- Sixteen upright bars make a four-pole field round a 1000 mL bottle and pull beads to its wall. At least 3 T/m is needed everywhere in the liquid.
- Datum: ring axis, and the plate the bars stand on at z = 0.
- A steel ring in that plate's underside shields the bench: 226 mm across, with an 84 mm bore, from z = -11 to -7.
- Bar centres lie on radius 70, every 22.5°, each bar turned 67.5° from the last.
- The liquid reaches from z = 7.5 to 146. A lid closes the room at z = 154, with a soft packing under it.
- The bars slide down into pocketed aluminium discs with a 109.2 mm bore. Allow 0.2 mm of play a side and at least 2 mm of metal towards that bore.
- All bars must be alike and fit with one polarity only.
- Estimated reverse field: 830 kA/m at up to 40 °C. Side force: about 800 N.
- 4,800 a year.

One plain square bar, magnetised across two flats, serves all sixteen places. At 20 mm wide, with rounded edges, it has 381 mm² of section, which gives 16 x 1.43 x 0.000381 / (π x 0.07³) = 8.1 T/m, counted as a long bar. A 22 mm bar would leave 0.8 mm of disc towards the bore. Near the ends about half the gradient is left, so the length is 150 mm, 4 mm past the liquid's surface. The field there still has to be mapped. At the foot the steel ring takes more: an unbroken sheet in its place would leave 0.36 x 8.1 = 2.9 T/m on the axis at z = 7.5. The ring's bore gives some of that back, but 3 T/m is not yet shown there, so the field must be mapped with the ring in place.

The material is sintered NdFeB, grade N52H for the reverse field, ground to size and nickel plated.

The edges of the north face have a 6 mm radius and the other two 3 mm. On the diagonal that differs by 1.2 mm, far more than the play, so a matching pocket refuses a reversed bar. The ends are chamfered by 1 mm to find the pockets. There are no holes, which sintered magnets take badly.

CAD program (CadQuery, mm):

```python
"""Magnet, drawn about its own axis, not the ring's, and standing on z = 0. Stock: what is left on each flat for grinding."""

import cadquery as cq

BAR_W, BAR_H, BAR_LEAD = 20, 150, 1
NORTH_R, SOUTH_R = 6, 3  # the north face has the rounder edges, so a bar fits its pocket in one sense only


def bar_section(width, more=0):
    """A square whose north corners, toward +x, are rounder than the others."""
    return (
        cq.Sketch()
        .rect(width, width)
        .vertices("<X")
        .fillet(SOUTH_R + more)
        .reset()
        .vertices(">X")
        .fillet(NORTH_R + more)
        .reset()
    )


stock = 0

section = bar_section(BAR_W + 2 * stock, 4 * stock)
bar = (
    cq.Workplane("XY")
    .workplane(offset=-stock)
    .placeSketch(section)
    .extrude(BAR_H + 2 * stock)
    .faces("|Z")
    .edges()
    .chamfer(BAR_LEAD + 2 * stock)
)

result = bar
```
